A finger slides this latch toward the middle of a rack panel to free it from a post; it must click on when the panel is pushed home, hold a 50 N pull, cover its window and go in from the front without fasteners. From the window's outer edge and the sheet's front face, the window runs 17.2 mm inward and is 14.9 mm high, the sheet is 1.21 mm thick plus 0.1 mm of coat a face, and the post, 1.5 to 2.5 mm thick, lies on the sheet's rear with its edge 6.15 to 7.7 mm outward. It houses a torsion spring (coil 3.5 mm across and 9.3 mm long, 0.7 mm wire, legs reaching 6.9 mm) that pushes on the window's inner edge with up to 5.7 N, has 3.5 mm of room before the front face and 12 mm behind, and must be UL 94 V-0; 60,000 a year.

With 60,000 a year and so many functions in one piece, I mould it in PA6 V0. The mould parts at mid-width, and a slanted side core forms the finger pocket, whose undercut wall lets the finger pull.

The body is 12.5 mm long, so it slides 4.7 mm. The nose tip reaches 10.2 mm outward, 2.5 mm past the farthest post edge, and draws back to 5.5 mm, clear of the nearest.

The ledge slopes 18° to take up part of the spread in post thickness; friction holds it under pull. A 38° ramp turns the push into sliding, and its crest stays 10.8 mm behind the front face.

A 2.5 mm plate in front and a heel behind guide the latch on the sheet, with 0.4 mm for coat and play. At the tail, a 0.9 mm leg bends once and snaps its barb behind the window's inner edge. The loop above it seats the coil with 0.15 mm of play a side.

The model, in CadQuery:

```python
"""Latch."""

import math
import cadquery as cq

POST_T, POST_GAP = 2.5, 449.3  # thickest post, and the narrowest opening of a distorted rack
SHEET = 1.21  # 18 gauge
WINDOW_X = 218.5  # outer edge of the latch window
WINDOW_L = 17.2
STROKE = 4.7
DRAFT = 0.5  # the mould parts at y = 0
WALL, INNER_R, SMALL_R = 1.2, 0.5, 0.3
PLATE_T, PLATE_W, PLATE_R = 2.5, 18, 0.8
PLATE_FRONT, PLATE_TAIL, PLATE_POINT, POINT_R = 8.5, -17, -19.3, 10
TILT, BEVEL_X, RECESS_R = 33, 5.6, 1  # the recess and the bevel under the plate let the latch into its window at this angle
BODY_W, TOP, RIB = 14.4, 8.8, 1.4
GUIDE_Z = SHEET + 0.4  # heel and shoe slide behind the coated sheet
HEEL_X, HEEL_LAND = 6.4, 0.6
GUIDE_X = HEEL_X - HEEL_LAND
NOSE_X, NOSE_LAND, NOSE_WALL = 10.2, 0.3, 1
LEDGE_Z = GUIDE_Z + POST_T + 0.4  # the ledge's tip passes the post even while the ramp presses the heel onto the sheet
WEDGE = 18  # the ledge slopes, and so draws the ear onto the post; friction locks it
HEEL_Z = LEDGE_Z - (NOSE_X - HEEL_X) * math.tan(math.radians(WEDGE))
RAMP, RAMP_X = 38, POST_GAP / 2 - WINDOW_X  # degrees off the push, from the edge of the post to the tip
RAMP_Z = LEDGE_Z + NOSE_LAND + (NOSE_X - RAMP_X) / math.tan(math.radians(RAMP))
CREST_X, CREST_Z = RAMP_X - 1.5, RAMP_Z + 0.8
VALLEY_X, VALLEY_Z, SHOULDER_X = -2.7, 5.7, -12.2
BACK_X = STROKE - WINDOW_L  # the inward stop
LEG_T, LEG_LEAN, LOOP_R = 0.9, 19, 1.6  # the leg bends once, as its barb snaps behind the window's inner edge
BARB_Z, SHOE_X, SHOE_Z = 2.3, -15.5, 3.8  # the shoe slides on over the sheet, and holds the tail
POCKET_FRONT, POCKET_REAR, POCKET_W = 4.7, -8.2, 12
POCKET_LEAN, POCKET_DRAFT = 19, 2  # the pocket's rear wall is undercut, so that a finger can pull on it
STEPS, STEP_RUN, STEP_RISE = 3, 1.1, 0.4
LIP_X, LIP_Z = -0.8, -1
ARROW_X, ARROW_R, ARROW_DEPTH, ARROW_TAPER = -11.5, 2.4, 0.3, 30
WIRE = 0.7
COIL_R = 1.4
SEAT_R = COIL_R + WIRE / 2 + 0.15  # the coil is shut in between the loop, the body's wall and a shelf
COIL_X = -14
COIL_Z = TOP - LEG_T - SEAT_R
RELIEF, RELIEF_X = 1.4, -16  # channel under the plate, through which the tip of the swinging leg goes in
REBATE_X, REBATE_Y, REBATE_Z = -10.85, 5.8, -1  # the fixed leg is shut in between this rebate and the window's side
SWING_X, SHELF_X = -10.2, -13.3  # room for the swinging leg at full stroke


def tan(degrees):
    return math.tan(math.radians(degrees))


def outline(*corners):
    """A wire from corners (x, y), or (x, y, radius) where they are rounded."""
    face = cq.Face.makeFromWires(cq.Wire.makePolygon([corner[:2] for corner in corners], close=True))
    for x, y, radius in (corner for corner in corners if len(corner) == 3):
        nearest = min(face.Vertices(), key=lambda v: math.dist(v.toTuple(), (x, y, 0)))
        face = face.fillet2D(radius, [nearest])
    return face.outerWire()


def drafted(wire, depth, draft=DRAFT, y=0):
    """An outline stood upright at y and drawn out along y, narrowing by the draft to a sharp-cornered end."""
    end = wire.offset2D(-abs(depth) * tan(draft), "intersection")[0]
    return cq.Workplane(obj=cq.Solid.makeLoft([
        wire.moved(cq.Location((0, y, 0), (1, 0, 0), 90)),
        end.moved(cq.Location((0, y + depth, 0), (1, 0, 0), 90)),
    ]))


def finger_room():
    """The latch's finger pocket with its grip steps, and the arrow that points the way to slide."""
    def floor(x, z, lean):
        """Where a wall that leans from (x, z) meets the floor, one wall below the sloping back."""
        rise = (TOP - VALLEY_Z) / (VALLEY_X - SHOULDER_X)
        depth = (VALLEY_Z - WALL + rise * (VALLEY_X - x) - z) / (1 - rise * tan(lean))
        return x - depth * tan(lean), z + depth, INNER_R

    steps = [(POCKET_FRONT - k * STEP_RUN - up * STEP_RISE, (k + up) * STEP_RISE - PLATE_T) for k in range(STEPS) for up in (0, 1)]
    profile = outline(*steps, (POCKET_FRONT - STEPS * STEP_RUN, STEPS * STEP_RISE - PLATE_T), (LIP_X, LIP_Z, WALL),
                      floor(LIP_X, LIP_Z, POCKET_LEAN + POCKET_DRAFT),
                      floor(POCKET_REAR, -PLATE_T, POCKET_LEAN - POCKET_DRAFT), (POCKET_REAR, -PLATE_T))
    # The side walls close in towards the floor
    half = POCKET_W / 2
    half_top = half - (TOP + PLATE_T) * tan(2 * DRAFT)
    sides = (
        cq.Workplane("YZ")
        .polyline([(-half, -PLATE_T), (half, -PLATE_T), (half_top, TOP), (-half_top, TOP)])
        .close()
        .extrude(PLATE_W, both=True)
    )
    pocket = (
        cq.Workplane()
        .add(profile)
        .toPending()
        .extrude(POCKET_W, both=True)
        .rotate((0, 0, 0), (1, 0, 0), 90)
        .intersect(sides)
        .edges("(not |Y) and (not <Z)")
        .fillet(SMALL_R)
    )
    arrow = (
        cq.Workplane(cq.Plane((ARROW_X, 0, -PLATE_T), (-1, 0, 0), (0, 0, 1)))
        .polygon(3, 2 * ARROW_R)
        .extrude(ARROW_DEPTH, taper=ARROW_TAPER)
    )
    return pocket, arrow


def on_leg(z, out=0):
    """A point on the leg's inner face, or so far outside it."""
    return COIL_X - (SEAT_R + out) * math.hypot(1, tan(LEG_LEAN)) - (COIL_Z - z) * tan(LEG_LEAN), z

def on_top(x):
    """A point on the flat that nose and rib share."""
    return x, TOP + (CREST_Z - TOP) * (x - SHOULDER_X) / (CREST_X - SHOULDER_X)

recess_z = GUIDE_Z + GUIDE_X * tan(TILT)
wall_x, shelf_z, roof_z = COIL_X + SEAT_R, COIL_Z - SEAT_R, COIL_Z + SEAT_R
nose = [(GUIDE_X, GUIDE_Z), (HEEL_X, GUIDE_Z), (HEEL_X, HEEL_Z, SMALL_R), (NOSE_X, LEDGE_Z),
        (NOSE_X, LEDGE_Z + NOSE_LAND), (RAMP_X, RAMP_Z), (CREST_X, CREST_Z), on_top(VALLEY_X)]
back = [(VALLEY_X, VALLEY_Z, INNER_R), (SHOULDER_X, TOP)]
leg = [(*on_leg(TOP, LEG_T), LOOP_R), on_leg(BARB_Z, LEG_T), on_leg(GUIDE_Z)]
shoe = [(SHOE_X, GUIDE_Z), (SHOE_X, BARB_Z), (*on_leg(SHOE_Z), INNER_R)]
seat = [(*on_leg(roof_z), LOOP_R - LEG_T), (wall_x, roof_z, LOOP_R - LEG_T), (wall_x, shelf_z, COIL_R), (COIL_X, shelf_z),
        (COIL_X, shelf_z - INNER_R), (BACK_X, BARB_Z, INNER_R), (BACK_X, -RELIEF)]
rebate = [(COIL_X - INNER_R, REBATE_Z), (REBATE_X, REBATE_Z, SMALL_R), (REBATE_X, SHEET), (COIL_X + COIL_R, roof_z - INNER_R),
          (COIL_X - INNER_R, COIL_Z)]
swing = [(PLATE_POINT, -RELIEF), (SWING_X, -RELIEF, SMALL_R), (SWING_X, 0, INNER_R), (SHELF_X, shelf_z), (COIL_X - INNER_R, COIL_Z),
         (COIL_X - INNER_R, SHEET), (PLATE_POINT, SHEET)]

# Face plate: bevelled under its front edge, with a channel over the spring, pointed at the tail
half = PLATE_W / 2
plan = outline((PLATE_POINT, 0, POINT_R), (PLATE_TAIL, -half, PLATE_R), (PLATE_FRONT, -half, PLATE_R),
               (PLATE_FRONT, half, PLATE_R), (PLATE_TAIL, half, PLATE_R))
latch = (
    drafted(outline((PLATE_POINT, -2 * PLATE_T), (PLATE_FRONT, -2 * PLATE_T), (PLATE_FRONT, (BEVEL_X - PLATE_FRONT) * tan(TILT)),
                    (BEVEL_X, 0), (BACK_X, 0), (BACK_X, -RELIEF, SMALL_R), (RELIEF_X, -RELIEF, SMALL_R), (RELIEF_X, 0),
                    (PLATE_POINT, 0)), half)
    .mirror("XZ", union=True)
    .intersect(cq.Workplane().add(plan).toPending().extrude(-PLATE_T))
)

# Body: recess; nose with heel, ledge and ramp; sloping back; leg with barb; the coil's seat.
# On one side the leg has a shoe, behind which the spring's swinging leg clicks as it is pushed in
for side, foot in ((1, shoe), (-1, [])):
    body = outline((0, -RELIEF), (0, recess_z, RECESS_R), *nose, *back, *leg, *foot, *seat)
    latch = latch.union(drafted(body, side * BODY_W / 2))

# Rebate for the spring's fixed leg on that side, and room for its swinging leg on the other
for side, y, room in ((1, REBATE_Y, rebate), (-1, 0, swing)):
    latch = latch.cut(drafted(outline(*room), side * (PLATE_W / 2 - y), -DRAFT, y))

# Centre rib from nose to loop
rib = outline((SHOULDER_X, TOP), (VALLEY_X, VALLEY_Z - INNER_R), (VALLEY_X + INNER_R, VALLEY_Z), on_top(VALLEY_X + INNER_R))
latch = latch.union(drafted(rib, RIB / 2).mirror("XZ", union=True))

# The nose is cored from both sides, down to the rib
hollow = outline((0, recess_z), *[corner[:2] for corner in nose], (VALLEY_X, recess_z)).offset2D(-NOSE_WALL, "intersection")[0]
hollow = hollow.fillet2D(SMALL_R, hollow.Vertices())
core = drafted(hollow, BODY_W / 2, -DRAFT, RIB / 2)
latch = latch.cut(core).cut(core.mirror("XZ"))

pocket, arrow = finger_room()
latch = latch.cut(pocket).cut(arrow)

result = latch
```
